- Carries the fixed pivot of a levelling rod on a robot arm. Any give here tilts the load. Datum: the pivot's centre, on the face toward the rod.
- Pivot pin: 10 mm shank, 10 long, pressed in from that face. The rod, with an eye of 21 mm radius, runs 1 mm off the face.
- Mounting plate: upright face 12 mm behind the pivot, top edge 35.1 mm below it. Two M5 screws come forward through it, 47.1 and 69.1 mm below the pivot, 6 mm in from the rod-side face.
- A 34 mm shaft turns 52 mm ahead of the pivot and 77.1 mm below.
- Load: 80 N along the rod, which swings from level to 85° upward.
- 300 a year, for indoor use.

The pivot stands above its mounting plate, so the post is a short cantilever and should be deep in the rod's direction. I mill it from 12 mm 6061-T6 flat bar, which leaves 1.5 mm behind the 10.5 mm deep pin hole.

The stem is 29 mm deep where it meets the plate. With the rod level, 80 N acts 35 mm above the plate's edge: 2.8 N·m on a section modulus of 12 × 29² / 6 = 1,680 mm³, under 2 MPa. Movement is therefore tiny. Above the plate the stem widens to 34 mm and runs into a round head of 21 mm radius, like the rod's eye.

Both M5 threads go 12 mm into the rear edge, so the screws pull the post flat onto the plate. The front edge stays 18 mm clear of the turning shaft.

The model, in FreeCAD:

```python
"""Anchor post."""

import FreeCAD as App
import Part
from FreeCAD import Vector
from math import atan2, cos, degrees, radians, sin, sqrt, tan

LEAD = 0.4  # lead-in of the pin hole
EDGE = 0.6  # chamfer round the post's two flat faces
PITCH = {2.5: 0.45, 3: 0.5, 4: 0.7, 5: 0.8, 6: 1.0}
TAP_DRILL = {2.5: 2.05, 3: 2.5, 4: 3.3, 5: 4.2, 6: 5.0}


def polar(radius, angle, centre=(0, 0)):
    return centre[0] + radius * cos(radians(angle)), centre[1] + radius * sin(radians(angle))


SHOULDER = (-93, 96)
REAR_L, REAR_ANGLE = 93, 56
POST_PIN = polar(REAR_L, REAR_ANGLE, SHOULDER)
BEARINGS = {"6900": (10, 22, 6, 13.8), "6902": (15, 28, 7, 19.2), "6903": (17, 30, 7, 21.2), "6805": (25, 37, 7, 28.8)}
SMALL_PIN = BEARINGS["6900"][0]
CROSS_X = -29
CROSS_H = 138
POST_T = 12
POST_R = 21
POST_NECK = 17
POST_FOOT = 92
POST_SCREWS = (104, 126)
ROD_BLEND = 6
STUB_SHANK = 10
STUB_HOLE = STUB_SHANK + 0.5


def drilled(part, places, way, d, depth):
    return part.cut([Part.makeCylinder(d / 2, depth, p, way) for p in places])


def tapped(part, places, way, d, depth):
    """A blind thread; its core hole runs three pitches further."""
    part = drilled(part, places, way, d, depth)
    return drilled(part, places, way, TAP_DRILL[d], depth + 3 * PITCH[d])


def coned(part, places, way, d, top):
    return part.cut([Part.makeCone(top / 2, d / 2, (top - d) / 2, p, way) for p in places])


def seat(part, places, way, d, depth, lead=LEAD):
    """A bore with its lead-in."""
    part = drilled(part, places, way, d, depth)
    return coned(part, places, way, d, d + 2 * lead)


def slab(face, y0, y1):
    """A side outline (x, z) from y0 to y1."""
    return face.translated(Vector(0, y0, 0)).extrude(Vector(0, y1 - y0, 0))


def break_edges(part, *planes, size=EDGE):
    """Chamfers the edges that lie at these y."""
    edges = [e for e in part.Edges if any(abs(e.CenterOfMass.y - y) < 1e-3 for y in planes)]
    return part.makeChamfer(size, edges)


def arc(radius, start, end, centre=(0, 0)):
    """Start, middle and end of an arc."""
    return [polar(radius, a, centre) for a in (start, (start + end) / 2, end)]


def outline(pieces):
    """A closed face (x, z) of corners and arcs, joined by straight lines."""
    pieces = [[Vector(x, 0, z) for x, z in piece] for piece in pieces]
    edges = []
    for piece, following in zip(pieces, [*pieces[1:], pieces[0]]):
        if len(piece) == 3:
            edges.append(Part.Arc(*piece).toShape())
        if piece[-1].distanceToPoint(following[0]) > 1e-6:
            edges.append(Part.LineSegment(piece[-1], following[0]).toShape())
    return Part.Face(Part.Wire(edges))


back, step, foot = CROSS_X - POST_PIN[0], CROSS_H + 6 - POST_PIN[1], POST_FOOT - POST_PIN[1]

POST_EDGE_HOLES = [Vector(back, POST_T / 2, z - POST_PIN[1]) for z in POST_SCREWS]

# hollow corners between the round head and the neck
blend_x = POST_NECK + ROD_BLEND
blend_z = -sqrt((POST_R + ROD_BLEND) ** 2 - blend_x ** 2)
lean = degrees(atan2(-blend_z, blend_x))

# hollow corner at the step
slope = degrees(atan2(POST_NECK - back, 8))
step_centre = (back + ROD_BLEND, step - ROD_BLEND * tan(radians(slope / 2)))

profile = outline([
    arc(ROD_BLEND, 180, 180 - lean, (blend_x, blend_z)),
    arc(POST_R, -lean, 180 + lean),
    arc(ROD_BLEND, lean, 0, (-blend_x, blend_z)),
    arc(10, 180, 270, (-POST_NECK + 10, foot + 10)),
    [(back, foot)],
    arc(ROD_BLEND, 180, 180 - slope, step_centre),
    [(POST_NECK, step + 8)],
])

post = slab(profile, 0, POST_T)
post = break_edges(post, 0, POST_T)
post = seat(post, [Vector(0, 0, 0)], Vector(0, 1, 0), SMALL_PIN, STUB_HOLE)
post = tapped(post, POST_EDGE_HOLES, Vector(-1, 0, 0), 5, 12)

result = post
Part.show(result)
```
